Crutch tubes that slide in one another rattle, and the outer tube's cut end is sharp. We want one small fitting that cures both, at each sliding joint of an exoskeleton's crutches.

The outer tube is 25.4 mm outside and 22.6 mm inside, cut square. The inner tube is 22.225 mm outside and must slide by hand when the user changes the length. Measured from the cut end, the edge of the nearest button hole in the outer tube is 21.9 mm away, and it must stay clear.

If the lower joint holds the crutch's full bending moment, 77 N m, over its shortest overlap, 75 mm, the inner tube presses sideways at the end with about 1,000 N. The fitting stays on the outer tube for good. Expect hands, sleeves and the odd knock. Forty a year.

The collar caps the outer tube and guides the inner one. ABS slides quietly on the anodised tube and does not scratch it. At forty a year it is turned from bar, bored and parted in one chucking.

It has two bores and a step. The upper bore, 25.5 mm and 10 mm deep, goes over the outer tube with 0.1 mm for glue. The step lands on the cut end, which sets its position and hides the edge. The collar ends almost 12 mm short of the button hole.

The lower bore is 22.375 mm and 12 mm long. It leaves the inner tube 0.15 mm of play, where the outer tube alone leaves 0.375, and that quietens the mouth of the joint. It does not cure the rattle: over 12 mm this play lets the inner tube tilt by 0.15/12 × 75 = 0.9 mm at its buried end, 75 mm in, so that end still knocks through its full 0.375 mm. A guide that kept that end off the bore unaided would be 100 mm long. So the inner tube's designer is asked for a push-in plug at the buried end, to fit the tube's own 19.8 mm bore, with a soft rubber lip 23 mm across that gives way through the collar and then fills the 22.6 mm bore. That makes two fittings at each joint, where one was asked for. The model below is the collar alone. At 1,000 N the bearing pressure is 1,000/(22.2 × 12) = 3.8 MPa, modest for ABS.

Outside it is 30 mm across, so the wall is 3.8 mm round the guide and 2.2 mm over the outer tube. The upper rim is bevelled so that sleeves do not catch. The lower rim, if square, would stand 3.9 mm out from the inner tube and catch them too, so it has a 2.5 mm bevel, turned before parting. That leaves 1.4 mm square, about as much as at the upper rim, and 1.3 mm of wall at the end of the guide.

The part in FreeCAD (millimetres):

```python
"""Tube collar."""

import FreeCAD as App
import Part
from FreeCAD import Vector

OUTER_TUBE, INNER_TUBE = (25.4, 1.4), (22.225, 1.2)  # 1 and 7/8 inch tube


def half_section(points):
    """The section of a round piece, from (diameter, z) corners."""
    corners = [Vector(d / 2, 0, z) for d, z in points]
    return Part.Face(Part.makePolygon(corners + corners[:1]))


def turned(*points):
    return half_section(points).revolve(Vector(0, 0, 0), Vector(0, 0, 1), 360)


COLLAR_OUTSIDE = [(28, 10), (30, 9), (30, -9.5), (25, -12)]  # both rims are bevelled, so that sleeves do not catch
COLLAR_INSIDE = [(OUTER_TUBE[0] + 0.8, 10), (OUTER_TUBE[0] + 0.1, 9.5), (OUTER_TUBE[0] + 0.1, 0), (INNER_TUBE[0] + 0.15, 0), (INNER_TUBE[0] + 0.15, -12)]

result = turned(*COLLAR_OUTSIDE[::-1], *COLLAR_INSIDE)
Part.show(result)
```
